Between the battery and the control board of a small quadcopter there is a gap to be kept. Datum: top of the battery, which is covered with smooth film.

- Board's underside at z 2.1. Its middle is free of parts over about 7 by 9 mm; the rest is crowded.
- The piece must keep the battery from rising against the board's parts, and must not conduct.
- The battery swells slightly over its life, and its thickness varies.
- The board is lowered from above onto pegs that engage when its underside is still 2.4 mm above its final place.
- It must not shift while the board goes on.
- Yearly need: 100,000.

A rigid spacer would pass the battery's swelling straight into the board, so this is a block of foam. It measures 6 by 8 mm, which fits the free patch with 0.5 mm to spare all round.

It is 3 mm thick in a gap of 2.1 mm. Squeezed by 30 %, it presses on the battery from the start and can still give as the battery grows. Uncompressed it stands 0.9 mm above the board's final underside, less than the 2.4 mm at which the pegs engage, so the board is already guided when it meets the foam. Adhesive holds the block to the film meanwhile. It is die cut from sheet, with 0.8 mm corner radii.

CAD program (CadQuery, mm):

```python
"""Insulator."""

import cadquery as cq

PAD_R = 0.8
INSULATOR_W, INSULATOR_L, INSULATOR_T = 6, 8, 3  # squeezed by 30 % under the flight board

result = (
    cq.Workplane("XY")
    .rect(INSULATOR_W, INSULATOR_L)
    .extrude(INSULATOR_T)
    .edges("|Z")
    .fillet(PAD_R)
)
```
